The back of a hand prosthesis is a stiff plate with a firm, flat lining on its skin side. Over the bones of index and middle finger the hand needs extra softness, and this part gives it.

Datum: x toward the fingertips, y toward the thumb, with the middle finger's knuckle at (3.5, 10.8) mm.

- It lies on the lining, which ends at y = 46. In front the lining ends at x = -20 near the index and at -31 to -26 behind the middle finger. Its rear edge curves through (-51, 49), (-58.5, 36) and (-63, 20).
- In a full grasp these two fingers press the plate on the hand with up to 290 N, shared with the lining.
- It must not lift the plate by more than 2 mm.
- Sweat and skin contact. 50 a year.

It is a flat piece of soft foam, cut from sheet 1 mm thick. The lining below carries the shape, so this piece needs none of its own, and 1 mm keeps the plate close to the hand.

The outline measures about 35 by 29 mm. It covers the area behind index and middle finger and stays inside the lining's edge all round, so no rim hangs free to peel. It is drawn with arcs that run into each other toward the middle of the hand, where a corner would lift first. The thumb side is a straight line, 1 mm short of the lining's edge.

Under the full 290 N a millimetre of foam goes nearly flat. It softens everyday contact; the lining and the plate's area must spread the peak. Comfort has to be tried on the wearer.

The part in FreeCAD (millimetres):

```python
"""Plate pad. Foam over the bones of index and middle finger."""

import FreeCAD as App
import Part
from FreeCAD import Vector

PLATE_PAD = [(-24, 45), (-30, 28.5), (-39, 18.5), (-58, 24), (-50, 45)]
PLATE_PAD_THICK = 1.0


def tangent_arc(start, end, tangent):
    """Arc from start to end that leaves start along the unit vector tangent."""
    chord = end - start
    along = chord.normalize() if False else Vector(chord).normalize()
    middle = start + (tangent + along) * (chord.Length / 2 / (1 + tangent.dot(along)))
    return Part.Arc(start, middle, end).toShape()


def plate_pad_outline():
    points = [Vector(x, y, 0) for x, y in PLATE_PAD]
    front = Part.Arc(*points[:3]).toShape()
    nose = tangent_arc(*points[2:4], front.tangentAt(front.LastParameter))
    back = tangent_arc(*points[3:], nose.tangentAt(nose.LastParameter))
    top = Part.LineSegment(points[-1], points[0]).toShape()
    return Part.Face(Part.Wire([front, nose, back, top]))


pad = plate_pad_outline().extrude(Vector(0, 0, PLATE_PAD_THICK))

result = pad
Part.show(result)
```
